A drawing toy has a crank pulley with six sockets. This part joins a link to whichever socket the child picks, and the link swings on it. It must go in and out by hand, again and again, yet not work loose at 50 rpm.

Heights are from the pulley's top face. The sockets are hexagons, 4.0 mm across flats at the top and 3.87 at the bottom, straight through the 7.4 mm pulley. The housing lies 4.4 mm below the pulley's underside. Beside the inner three sockets the pulley's hub reaches 3.6 mm below that underside, but it leaves a round space of at least 5.17 mm about each socket's axis. The link's hole is 5.5 mm at its top, 7.7 mm up, and narrows to 5.37 mm just above the pulley. The link is flat on top there and 8 mm wide. The link must not lift off.

If a child forces the mechanism, a clutch limits the side force to about 16 N with the crank square to the link. Both neighbours are ABS. We need 50,000 a year.

Finger force and repeated use rule out a screw, so this is a snap-in pin, injection moulded in ABS.

The peg is a hexagon of 3.94 mm with the socket's taper, and the stem can't turn in the pulley. A 1.2 mm slit lets its two halves spring together. Below the pulley two barbs stand out by 0.4 mm. Their sloped backs let go at a pull that I estimate at 13 N, to be tested. The peg ends 2 mm under the pulley, clear of the housing.

The stem tapers like the link's hole, with about 0.2 mm of play all the way down. It is wider than the peg and stands on the pulley's face, which helps it against the side force.

A fluted head of 10.6 mm gives grip and keeps the link down with 0.4 mm to spare. It is hollow beneath, and the stem has a window, to avoid thick plastic. With these alone, the stem above the window would be a solid lump, 5.3 mm thick and 6.2 mm tall up to the head's top, which would sink there. So a blind hole of 2.4 mm, 5 mm deep, cores it from the top; that leaves a wall of about 1.5 mm round it and 1.2 mm above the window. Two slides form stem, slit and barbs.

Out of its socket the pin is loose and only 22 mm long, small enough for a toddler to choke on. The toy must carry the warning that it is not for children under three.

CAD program (build123d, mm):

```python
"""Knob. The crank pin: the link turns on its stem, and its hexagon peg plugs into one of the crank pulley's sockets.
Built about the top of the link's hole, 7.7 mm above the pulley's top face."""

from math import cos, radians, sin, sqrt, tan
from build123d import *

WALL = 1.5
RIB = 1.2
DRAFT = 1
HEX_PLAY = 0.06
ARM_STEPS = ((20, 28), (16, 36))
BELT_Z = 48.6
CRANK_H = 7.4
SOCKET_AF = 4
SOCKET_DRAFT = 0.5
ARM_SEAT = ARM_STEPS[-1][1]
SHELF_TOP = 24
LINK_Z = ARM_SEAT + SHELF_TOP
LINK_DROP = LINK_Z - BELT_Z - CRANK_H / 2
KNOB_D, KNOB_H, KNOB_FLUTES, KNOB_STEM_D, KNOB_GAP = 10.6, 5, 16, 5.3, 0.4
KNOB_SKIRT_D, KNOB_PEG_L, KNOB_SLIT, KNOB_BARB, KNOB_BARB_W = 7.8, CRANK_H + 2, 1.2, 0.4, 1.6
KNOB_CORE_D = 2.4


def polar(radius, angle):
    return Vector(radius * cos(radians(angle)), radius * sin(radians(angle)))


def flat(points, plane=Plane.XY, inset=0, r=0):
    """A polygon on a plane, set in and rounded if asked."""
    points = [tuple(p)[:2] for p in points]
    clockwise = sum(a[0] * b[1] - a[1] * b[0] for a, b in zip(points, points[1:] + points[:1])) < 0
    with BuildSketch(plane) as outline:
        Polygon(*(points[::-1] if clockwise else points), align=None)
        if inset:
            offset(amount=-inset, kind=Kind.INTERSECTION)
        if r:
            fillet(outline.vertices(), r)
    return outline.sketch


def rise(points, z0, z1, draft=DRAFT, inset=0, r=0, mode=Mode.ADD):
    """A polygon at z0, extruded up or down to z1 and narrowing by the draft."""
    way = 1 if z1 > z0 else -1
    plane = Plane((0, 0, z0), x_dir=(1, 0, 0), z_dir=(0, 0, way))
    return extrude(flat([(p[0], way * p[1]) for p in map(tuple, points)], plane, inset, r), amount=abs(z1 - z0), taper=draft, mode=mode)


def corners(x0, x1, y0, y1):
    return (x0, y0), (x1, y0), (x1, y1), (x0, y1)


def about(x, y, width, depth):
    return x - width / 2, x + width / 2, y - depth / 2, y + depth / 2


def block(x0, x1, y0, y1, z0, z1, draft=DRAFT, r=0, mode=Mode.ADD):
    return rise(corners(x0, x1, y0, y1), z0, z1, draft, r=r, mode=mode)


def turned(profile, plane=Plane.XY, mode=Mode.ADD):
    """A profile of (radius, height) revolved about the plane's normal."""
    section = Plane(plane.origin, x_dir=plane.x_dir, z_dir=-plane.y_dir)
    return revolve(flat(profile, section), Axis(plane.origin, plane.z_dir), mode=mode)


def post(x, y, d, z0, z1, draft=0, lead=0, on=Plane.XY, mode=Mode.ADD):
    """A round post from z0 to z1, narrowing by the draft, with a lead-in at its tip."""
    tip, way = d / 2 - abs(z1 - z0) * tan(radians(draft)), 1 if z1 > z0 else -1
    end = [(tip, z1 - way * lead), (tip - lead, z1)] if lead else [(tip, z1)]
    return turned([(0, z0), (d / 2, z0), *end, (0, z1)], on.shift_origin(on.from_local_coords((x, y))), mode)


def bore(x, y, d, z0, z1, draft=0, lead=0, on=Plane.XY):
    """A hole from its mouth at z0 to z1, with a lead-in at the mouth."""
    tip, way = d / 2 - abs(z1 - z0) * tan(radians(draft)), 1 if z1 > z0 else -1
    mouth = [(d / 2 + lead, z0), (d / 2, z0 + way * lead)] if lead else [(d / 2, z0)]
    return turned([(0, z0), *mouth, (tip, z1), (0, z1)], on.shift_origin(on.from_local_coords((x, y))), Mode.SUBTRACT)


def hexagon(across_flats, x=0, y=0, angle=0):
    return [Vector(x, y) + polar(across_flats / sqrt(3), angle + 30 + 60 * k) for k in range(6)]


def mirrored(points):
    """An outline that is symmetric about x = 0, from its right half."""
    return [*points, *((-x, y) for x, y in points[::-1] if x)]


catch, tip = -LINK_DROP - CRANK_H, -LINK_DROP - KNOB_PEG_L
edge = SOCKET_AF / 2 - CRANK_H * tan(radians(SOCKET_DRAFT))
with BuildPart() as knob:
    post(0, 0, KNOB_D, KNOB_GAP, KNOB_H, DRAFT, lead=0.4)
    for k in range(KNOB_FLUTES):
        bore(*tuple(polar(KNOB_D / 2 + 0.3, 360 * (k + 0.5) / KNOB_FLUTES))[:2], 1.4, KNOB_H, KNOB_GAP, DRAFT)
    bore(0, 0, KNOB_SKIRT_D, KNOB_GAP, KNOB_H - WALL, DRAFT)
    post(0, 0, KNOB_STEM_D + 0.05, KNOB_H - WALL, -LINK_DROP, 0.5)
    bore(0, 0, KNOB_CORE_D, KNOB_H, 0, DRAFT)  # cored from above, down to a floor over the stem's window
    # The peg is slit; two barbs spring out under the pulley, and their ramps let go at a pull of about 13 N
    rise(hexagon(SOCKET_AF - HEX_PLAY, angle=30), -LINK_DROP, tip, SOCKET_DRAFT)
    chamfer(knob.edges().group_by(Axis.Z)[0], 0.5)
    barbs = mirrored([(edge - 0.2, catch + 0.2), (edge + KNOB_BARB, catch - KNOB_BARB), (edge + KNOB_BARB, catch - 0.6), (edge - 0.6, tip)])
    extrude(flat(barbs, Plane.YZ), amount=KNOB_BARB_W / 2, both=True)
    for low, high in ((tip, -LINK_DROP), (RIB - LINK_DROP, -RIB)):
        block(*about(0, 0, KNOB_D, KNOB_SLIT), low, high, 0, mode=Mode.SUBTRACT)

result = knob.part
```
